Between a robot's forearm and its wrist lies a chamber where three drive shafts hand over to three concentric ones. Design its housing. The datum is the front face, on which the A4 reducer sits; depths run back from it. Angles run anticlockwise from the top, seen from the front with the forearm level.

- Reducer: spigot 86 mm, 8 long; twelve M10 screws on a 200 mm circle, the first at 0 degrees; a 52 mm shaft comes through the middle.
- Forearm: flat end of 224 mm at depth 100. Twelve more M10 screws on the same circle, the first at 15 degrees, run from the reducer through to the forearm.
- Wheels on the axis, 84 mm over the teeth, and three pinions of 44 mm at 60 mm radius (70, 180 and −60 degrees), all between depths 21 and 83.
- Front bearing of each pinion: 32 mm outside, 9 wide, from depth 11 to 20.
- Rear wall: a separate disc of 180 mm, from 86 to 106, so its last 6 mm stand in the forearm.
- Dowels: one of 6 mm stands 8 out of the reducer's face, on the 200 mm circle at 7.5 degrees. One of 10 mm, 28 long, is pressed half its length into the housing's rear end, on the same circle at 0 degrees, and clocks it to the forearm. One of 12 mm lines up the rear disc, at 72 mm radius and 15 degrees, from depth 6 to 106.
- Peak torque 3,400 N m; oil inside, to be filled and drained; coolant outside.
- 1,500 a year.

The pinions reach 60 + 22 = 82 mm from the axis, so a chamber of 170 mm clears them by 3. The outside follows the forearm at 224 mm. That leaves a wall of 27 mm, which looks heavy but holds 24 screws: an 11 mm hole on the 200 circle has 9.5 mm of iron inside it and 6.5 outside. Beside the rear disc's 180 mm seat, 4.5 remain inside.

It is a plain pot, so it is cast in ductile iron with its mouth down, and the mould's own sand forms the hollow with no separate core. Turning then gives outside, seats and chamber on one axis, which the gears need.

The front wall is 20 mm thick. It takes the reducer's spigot from one side and the three bearing pockets, 9 deep, from the other. A 58 mm hole between them passes the shaft with 3 mm round it. Two M16 × 1.5 holes on opposite sides, at depth 55, fill and drain the chamber.

CAD program (build123d, mm):

```python
"""Wrist housing. The front face lies at z = 0 and depths run toward -z; x points up when the forearm is level."""

import math
from collections import namedtuple
from build123d import *

X = Vector(1, 0, 0)
Z = Vector(0, 0, 1)
HERE, FLIP, CUT = Location(), Rot(180, 0, 0), Mode.SUBTRACT


def facing(origin, normal, x_dir=X):
    return Plane(origin, x_dir, normal).location


def polar(radius, angle, x=0, y=0):
    return x + radius * math.cos(math.radians(angle)), y + radius * math.sin(math.radians(angle))


def circle_of(count, pitch_circle, first=0):
    return [polar(pitch_circle / 2, first + 360 * k / count) for k in range(count)]


def stepped(start, *steps, lead=0.5, bore=False, cones=()):
    """(radius, z) along a shaft or bore of steps (diameter, end), with a lead-in on each outer corner; a diameter in `cones` begins with a longer one (from, length)."""
    way, points = -1 if bore else 1, []
    for k, (d, end) in enumerate(steps):
        first, last = (not 0 <= n < len(steps) or way * (d - steps[n][0]) > 2 * lead + 0.2 for n in (k - 1, k + 1))
        small, length = cones[d] if d in cones else (d - 2 * way * lead, lead)
        points += [(small / 2, start), (d / 2, start + length)] if first else [(d / 2, start)]
        points += [(d / 2, end - lead), (d / 2 - way * lead, end)] if last else [(d / 2, end)]
        start = end
    return points


def bored(start, *steps, lead=0.5):
    return stepped(start, *steps, lead=lead, bore=True)


PITCH = {3: 0.5, 4: 0.7, 5: 0.8, 6: 1, 8: 1.25, 10: 1.5, 12: 1.75, 16: 2, 20: 2.5}
CLEAR = {3: 3.4, 4: 4.5, 5: 5.5, 6: 6.6, 8: 9, 10: 11, 12: 13.5, 16: 17.5}
HEAD = {3: (5.5, 2.5), 4: (7, 3), 5: (8.5, 4), 6: (10, 5), 8: (13, 6), 10: (16, 8), 12: (18, 10), 16: (24, 14)}
CLINCH = {4: (5.4, 7.9), 5: (6.4, 8.7)}  # self-clinching nuts: hole, body
DOWEL_SIZES = {"Dowel": (10, 28), "Small dowel": (6, 16)}  # ISO 2338
SLOT_PLAY, SLOT_ROOM = 0.02, 1
SNUG = 0.01
LEAD_IN = 0.8
Turned = namedtuple("Turned", "outside inside", defaults=[()])
Holes = namedtuple("Holes", "at spots d depth pitch through pointed", defaults=[0, True, False])
Seat = namedtuple("Seat", "at d depth lead", defaults=[LEAD_IN])
Slot = namedtuple("Slot", "at d depth")
Gear = namedtuple("Gear", "module teeth z0 z1")
Reducer = namedtuple("Reducer", "rear_d rear flange_d flange nose_d nose out_d out back pilot_d race input_d collar bore rear_bore")


class Bolting(namedtuple("Bolting", "at spots size length grip")):
    """A set of screws. Their heads bear on the plane `at`, and they pass `grip` of metal before their thread, which gets threadlocker."""

    def seen(self, frame):
        return self._replace(at=frame * self.at)

    def places(self, frame):
        return [frame * self.at * Pos(x, y) for x, y in self.spots]

    def clear(self, skip=0, depth=None):
        return Holes(self.at * Pos(0, 0, -skip), self.spots, CLEAR[self.size], depth or self.grip - skip)

    def sunk(self, depth):
        return Holes(self.at * Pos(0, 0, depth), self.spots, HEAD[self.size][0] + 2, depth, through=False)

    def clinched(self, sheet):
        return Holes(self.at * Pos(0, 0, -self.grip), self.spots, CLINCH[self.size][0], sheet)

    def tapped(self, wall=None):
        pitch = PITCH[self.size]
        return Holes(self.at * Pos(0, 0, -self.grip), self.spots, self.size, wall or self.length - self.grip + 2 * pitch, pitch, bool(wall))


class Dowel(namedtuple("Dowel", "piece at")):
    """A dowel pin, half of it pressed in below the plane `at` and half of it standing in a slot of the piece above, which runs along the plane's x."""

    def seat(self, frame=HERE):
        d, length = DOWEL_SIZES[self.piece]
        return Holes(frame * self.at, [(0, 0)], d, length / 2 + 1, through=False)

    def socket(self, frame=HERE):
        hole = self.seat(frame)
        return Slot(hole.at * FLIP, hole.d, hole.depth)


A2_GEAR = Reducer(353, 70, 400, 30, 335, 60, 280, 65, -44, 100, 20, 50, 20, 0, 245)
A3_GEAR = Reducer(284, 63, 340, 25, 288, 50, 240, 55, -53, 100, 15, 50, 15, 0, 50.1)
A4_GEAR = Reducer(86, 8, 220, 55, 178, 92, 150, 97, 8, 72, 9, 52, 50, 38, 52.1)
A5_GEAR = Reducer(200, 0, 200, 14, 160, 67, 128, 72, 10, 68, 10, 36, 30, 36.1, 36.1)
A6_GEAR = Reducer(110, 16, 176, 33, 140, 46, 116, 49, 4, 63, 8, 20, 22, 0, 20.1)
A2_CASE_SCREWS = Bolting(Pos(0, 0, A2_GEAR.flange), circle_of(24, 378), 12, 50, A2_GEAR.flange)
A3_CASE_SCREWS = Bolting(Pos(0, 0, A3_GEAR.flange), circle_of(30, 314), 10, 50, A3_GEAR.flange)
A4_CASE_SCREWS = Bolting(Pos(0, 0, A4_GEAR.flange), circle_of(12, 200), 10, 70, A4_GEAR.flange)
A5_CASE_SCREWS = Bolting(Pos(0, 0, -5) * FLIP, circle_of(16, 180, 11.25), 8, 35, 5 + A5_GEAR.flange)
A6_CASE_SCREWS = Bolting(Pos(0, 0, A6_GEAR.flange), circle_of(12, 158, 15), 8, 45, A6_GEAR.flange)
CASE_DOWELS = {axis: Dowel(piece, Rot(0, 0, angle) * Pos(math.hypot(*screws.spots[0]), 0) * face) for axis, piece, screws, angle, face in (
    ("A2", "Dowel", A2_CASE_SCREWS, 97.5, FLIP), ("A3", "Dowel", A3_CASE_SCREWS, 186, FLIP),
    ("A4", "Small dowel", A4_CASE_SCREWS, 7.5, FLIP), ("A5", "Small dowel", A5_CASE_SCREWS, 0, Pos(0, 0, A5_GEAR.flange)), ("A6", "Small dowel", A6_CASE_SCREWS, 90, FLIP))}
HOUSING_LENGTH = 100
NOSE_D = 224
WHEEL, PINION = Gear(2, 40, 0, 16), Gear(2, 20, -1, 17)
PINION_CIRCLE = WHEEL.module * (WHEEL.teeth + PINION.teeth) / 2
WRIST_INPUTS = {"A4": (70, -38, 48), "A5": (180, -61, 32), "A6": (-60, -82, 14)}  # pinion's angle, wheel's plane, wheel's bore
PINION_SPOTS = [polar(PINION_CIRCLE, angle) for angle, _, _ in WRIST_INPUTS.values()]
CHAMBER_FRONT, CHAMBER_BACK, PLATE_BACK = -20, -86, -106
WRIST_HOUSING = Turned(stepped(-HOUSING_LENGTH, (NOSE_D, 0), lead=1.5), bored(-HOUSING_LENGTH, (180, CHAMBER_BACK), (170, CHAMBER_FRONT), (58, -9), (A4_GEAR.rear_d, 0)))
HOUSING_POCKETS = [Seat(Pos(x, y, CHAMBER_FRONT) * FLIP, 32 - SNUG, 9) for x, y in PINION_SPOTS]
HOUSING_RELIEFS = [Seat(Pos(x, y, CHAMBER_FRONT + 9) * FLIP, 25, 0.8, 0) for x, y in PINION_SPOTS]
PLATE_DOWEL_AT, PLATE_DOWEL = Pos(*polar(72, 15)), (12, 100)
HOUSING_DOWEL_HOLE = Holes(PLATE_DOWEL_AT * Pos(0, 0, CHAMBER_FRONT) * FLIP, [(0, 0)], PLATE_DOWEL[0], PLATE_BACK + PLATE_DOWEL[1] - CHAMBER_FRONT + 1, through=False)
HOUSING_OIL_HOLES = [Holes(facing((way * NOSE_D / 2, 0, -55), X * way, Z), [(0, 0)], 16, 28, 1.5) for way in (1, -1)]  # fill and drain
WRIST_SCREWS = Bolting(Pos(0, 0, A4_GEAR.flange), circle_of(12, 200, 15), 10, 180, A4_GEAR.flange + HOUSING_LENGTH)
HOUSING_DOWEL = Dowel("Dowel", Pos(100, 0, -HOUSING_LENGTH) * FLIP)


def rim(circles, grow=0):
    """Tangent points of a line drawn anticlockwise round circles (x, y, r); a negative r is an inside corner. Gives (in, middle, out) for each."""
    circles = [(Vector(x, y), r + grow) for x, y, r in circles]
    normals = []
    for (a, ra), (b, rb) in zip(circles, circles[1:] + circles[:1]):
        normals.append(math.atan2((b - a).Y, (b - a).X) - math.acos((ra - rb) / (b - a).length))
    points = []
    for (centre, r), before, after in zip(circles, normals[-1:] + normals, normals):
        sweep_angle = (after - before) % math.tau - (math.tau if r < 0 else 0)
        points.append([centre + Vector(math.cos(t), math.sin(t)) * r for t in (before, before + sweep_angle / 2, after)])
    return points


def outline(circles, grow=0):
    """A sketch of straight sides and round corners."""
    points = rim(circles, grow)
    edges = []
    for (a, middle, b), (following, _, _) in zip(points, points[1:] + points[:1]):
        edges += [Edge.make_three_point_arc(a, middle, b)] if (a - middle).length > 1e-4 else []
        edges += [Edge.make_line(b, following)] if (b - following).length > 1e-4 else []
    return Face(Wire(edges))


def prism(circles, z0, z1, at=HERE, mode=Mode.ADD, grow=0):
    return extrude(at * Pos(0, 0, z0) * outline(circles, grow), z1 - z0, Plane(at).z_dir, mode=mode)


def spin(profile, at=HERE, mode=Mode.ADD):
    """Revolves a closed outline of (radius, z)."""
    return revolve(at * Face(Wire.make_polygon([(r, 0, z) for r, z in profile])), Axis(at), mode=mode)


def turn(piece):
    """Revolves a turned piece from its outside and its bore."""
    z0, z1 = piece.outside[0][1], piece.outside[-1][1]
    inside = list(piece.inside) or [(0, z1)]
    return spin(piece.outside + inside[::-1] + ([(0, z0)] if inside[0][1] > z0 else []))


def drill(*groups):
    """Plain and tapped holes. A blind thread ends in its core hole and the drill's point."""
    cutters = []
    for h in groups:
        r, core, deep = h.d / 2, (h.d - h.pitch) / 2, h.depth + 2 * h.pitch
        tip = [(core, -h.depth), (core, -deep), (0, -deep - core * math.tan(math.radians(20)))] if h.pitch and not h.through else [(0, -h.depth - 0.3 * h.d * h.pointed)]
        cutter = Solid.revolve(Face(Wire.make_polygon([(x, 0, z) for x, z in [(0, 0), (r, 0), (r, -h.depth), *tip]])), 360, Axis.Z)
        cutters += [h.at * Pos(x, y) * cutter for x, y in h.spots]
    add(cutters, mode=CUT)


def bore(*seats):
    """Seats for spigots and bearings, each with its lead-in."""
    cutters = []
    for s in seats:
        r = s.d / 2
        cutters.append(spin([(0, 0), *[(r + s.lead, 0)] * bool(s.lead), (r, -s.lead), (r, -s.depth), (0, -s.depth)], s.at, Mode.PRIVATE))
    add(cutters, mode=CUT)


def slot_outline(slot):
    return [(way * SLOT_ROOM, 0, (slot.d + SLOT_PLAY) / 2) for way in (-1, 1)]


def dowel_slots(*slots):
    add([prism(slot_outline(slot), -slot.depth, 0, slot.at, Mode.PRIVATE) for slot in slots], mode=CUT)


with BuildPart() as housing:
    turn(WRIST_HOUSING)
    bore(*HOUSING_POCKETS, *HOUSING_RELIEFS)
    drill(A4_CASE_SCREWS.tapped(), WRIST_SCREWS.clear(A4_GEAR.flange), *HOUSING_OIL_HOLES, HOUSING_DOWEL_HOLE, HOUSING_DOWEL.seat())
    dowel_slots(CASE_DOWELS["A4"].socket())

result = housing.part
```
